At the fingertip of a therapy glove something must hold the closed end of an air bellows to the cloth. The bellows pushes forward with 15 N to curl the finger and pulls back with 9 N to open it, about 90,000 times.

Its axis runs 14 mm above the cloth. It ends in a flat shoulder 10.5 mm in diameter, then a stem 5.5 mm in diameter and 1.7 mm long, then a knob 7.6 mm in diameter and 4 mm long. A post from a plate under the cloth, which is squeezed to 1.1 mm there, stands 3.5 mm above the cloth. At the plate it is 12 mm across the finger and 4.4 mm along it, and it has 1° of taper. Its centre is 4.35 mm ahead of the shoulder. The cloth is 25 mm wide and ends at least 11.5 mm ahead of the post's centre.

The bellows is finished before it meets this part, so it can't be threaded in. The end may knock against cups and tables. 150,000 a year.

The knob is wider than the stem, so the stem has to enter from the side. The rear wall has a keyhole: a 5.5 mm seat with a 4.7 mm mouth, through which the soft stem snaps. The wall is 1.5 mm thick and sits in the 1.7 mm between shoulder and knob. The shoulder pushes on its back and the knob pulls on its front.

Round the knob I build a hood, 17 mm wide, 22.5 mm high and 8.5 mm long, open only at the side where the knob enters. The hood ties the rear wall to the foot and covers the knob. Its front edge is rounded by 3.5 mm against knocks.

A socket in the sole takes the post, which is cemented in. The thrust tips the foot with 15 × 14 = 210 N mm, and the post and its plate carry that.

It is injection moulded in ABS, which takes solvent cement. The mould parts at the rear face; one slide forms the hollow and one the socket.

The part in CadQuery (millimetres):

```python
"""Tip bracket."""

import math
import cadquery as cq

CLOTH = 2  # knit-faced stretch neoprene
LIFT = 14  # axis of the bellows above the cloth
STEM_D = 5.5
CLIP_D = 17
LIP = 1.5  # rear wall of the tip bracket
BRACKET_L = 8.5
HOOD_R = 3.5
STEM_MOUTH = 4.7
HOOD_FLOOR, HOOD_ROOM = 4.8, 5  # the hollow's floor above the cloth, and its length
POST_L = 12
POST_W = 4.4
POST_IN = 3.5
CEMENT_GAP = 0.03  # a side, in a solvent-cemented seat
BACKER_SUNK = 0.9  # the cloth's squeeze between a foot and its plate
DRAFT = 1


def arch(width):
    """The bracket's outline across the finger, standing on the cloth."""
    return (
        cq.Workplane("XZ", origin=(0, -BRACKET_L / 2, 0))
        .moveTo(-width / 2, LIFT)
        .lineTo(-width / 2, 0)
        .lineTo(width / 2, 0)
        .lineTo(width / 2, LIFT)
        .threePointArc((0, LIFT + width / 2), (-width / 2, LIFT))
        .close()
    )


def post(inset, height):
    """The drafted body of the plate's post, from the sole of the foot upward."""
    return (
        cq.Workplane("XY")
        .slot2D(POST_L - 2 * inset, POST_W - 2 * inset)
        .extrude(height, taper=DRAFT)
    )


def socket():
    """For the plate's post, whose top stops on the socket's floor"""
    return post((CLOTH - BACKER_SUNK) * math.tan(math.radians(DRAFT)) - CEMENT_GAP, POST_IN)


def bracket_room(reach):
    """The hollow of the tip bracket's hood, open toward -x as far as reach."""
    r, rear, slope = CLIP_D / 2 - LIP - 0.1, LIP - BRACKET_L / 2, math.tan(math.radians(DRAFT * 0.7))
    flare = reach * slope
    front = rear + HOOD_ROOM
    plan = (
        cq.Workplane("XY")
        .polyline([
            (-2 * reach, rear - 2 * flare),
            (2 * reach, rear + 2 * flare),
            (2 * reach, front - 2 * flare),
            (-2 * reach, front + 2 * flare),
        ])
        .close()
        .extrude(LIFT + CLIP_D)
    )
    return (
        cq.Workplane("XZ", origin=(0, -BRACKET_L / 2, 0))
        .moveTo(0, LIFT + r)
        .lineTo(-reach, LIFT + r + flare)
        .lineTo(-reach, HOOD_FLOOR - flare)
        .lineTo(r, HOOD_FLOOR + r * slope)
        .lineTo(r, LIFT)
        .threePointArc((r * math.sqrt(0.5), LIFT + r * math.sqrt(0.5)), (0, LIFT + r))
        .close()
        .extrude(-BRACKET_L)
        .intersect(plan)
        .faces(">Y")
        .edges("not <X")
        .fillet(LIP)
    )


def stem_slot(reach):
    """The keyhole in the tip bracket's rear wall, into which the stem snaps."""
    return (
        cq.Workplane("XZ", origin=(0, -BRACKET_L / 2, LIFT))
        .circle(STEM_D / 2)
        .extrude(-LIP - 0.1)
        .polyline([
            (0, STEM_MOUTH / 2),
            (-STEM_D / 2, STEM_MOUTH / 2),
            (-reach, STEM_D * 0.7),
            (-reach, -STEM_D * 0.7),
            (-STEM_D / 2, -STEM_MOUTH / 2),
            (0, -STEM_MOUTH / 2),
        ])
        .close()
        .extrude(-LIP - 0.1)
    )


result = (
    arch(CLIP_D)
    .extrude(-BRACKET_L, taper=DRAFT)
    .faces(">Y")
    .edges("not <Z")
    .fillet(HOOD_R)
    .cut(bracket_room(CLIP_D))
    .cut(stem_slot(CLIP_D / 2 + 1))
    .cut(socket())
)
```
